A rubber drive cup on a pipeline pig is clamped by its web, between a steel flange and a steel ring. Six M4 screws on a 61 mm circle pass through the web, each tightened to about 2.5 kN. The web is moulded 11.2 mm thick with 6.8 mm holes, and the ring's screw holes are 4.5 mm. We need a spacer for each screw that stops the squeeze at about a tenth of the web's thickness, stays in the rubber while the cup is handled, and survives wet service in water or fuel. The yearly need is 240.

The spacer's length decides the squeeze: 10 mm against a web of 11.2 mm gives 10.7%. After that, steel bears on steel and extra torque no longer reaches the rubber.

The outside is 7 mm, slightly over the 6.8 mm hole, so the rubber grips the sleeve. The bore is 4.5 mm and clears the M4 screw. Outer edges have 0.3 mm chamfers so that they enter without cutting the web. That leaves an end face of π/4·(6.4² − 4.5²) = 16 mm², which carries 2.5 kN at about 154 MPa. 316 stands that and the wet line.

It is drilled, turned and parted from bar, then faced to length, since the length is the one size that matters.

The part in build123d (millimetres):

```python
"""Crush sleeve."""

from math import acos, hypot, sin, tan
from build123d import *

CLEAR = {2.2: 2.5, 3: 3.4, 4: 4.5}
EDGE = 0.5  # chamfer
WEB = 10
SLEEVE_D = 7


def contour(corners, closed=True):
    """Steps (point, centre, sense) through corners (x, y). A third number rounds that corner; a line has no centre."""
    steps = []
    for k, (x, y, *radius) in enumerate(corners):
        if not radius or not closed and k in (0, len(corners) - 1):
            steps.append(((x, y), None, 0))
            continue
        here = Vector(x, y)
        back, on = ((Vector(*corners[i % len(corners)][:2]) - here).normalized() for i in (k - 1, k + 1))
        half = acos(back.dot(on)) / 2
        start, end = (here + way * (radius[0] / tan(half)) for way in (back, on))
        centre = here + (back + on).normalized() * (radius[0] / sin(half))
        steps += [((start.X, start.Y), None, 0), ((end.X, end.Y), (centre.X, centre.Y), 1 if on.cross(back).Z > 0 else -1)]
    return [s for k, s in enumerate(steps) if not k or (Vector(*s[0]) - Vector(*steps[k - 1][0])).length > 1e-5]


def outline(corners, plane=Plane.XY):
    """A sketch of the closed contour."""
    steps = contour(corners)
    with BuildSketch(plane) as sketch:
        with BuildLine():
            for (start, _, _), (end, centre, sense) in zip(steps, steps[1:] + steps[:1]):
                if centre:
                    RadiusArc(start, end, -sense * hypot(end[0] - centre[0], end[1] - centre[1]))
                else:
                    Line(start, end)
        make_face()
    return sketch.sketch


def section(outside, inside=None):
    """The half section of a turned piece; both lists hold (x, radius) and run toward +x."""
    return outline(outside + (inside or [(outside[0][0], 0), (outside[-1][0], 0)])[::-1])


def band(x0, x1, d, edge0=EDGE, edge1=EDGE):
    """A diameter from x0 to x1 with chamfered ends; negative chamfers open a bore."""
    start = [(x0, d / 2 - edge0), (x0 + abs(edge0), d / 2)] if edge0 else [(x0, d / 2)]
    return start + ([(x1 - abs(edge1), d / 2), (x1, d / 2 - edge1)] if edge1 else [(x1, d / 2)])


SLEEVE_OUTSIDE = band(0, WEB, SLEEVE_D, 0.3, 0.3)

with BuildPart() as sleeve:
    revolve(section(SLEEVE_OUTSIDE, band(0, WEB, CLEAR[4], 0, 0)), Axis.X)

result = sleeve.part
```
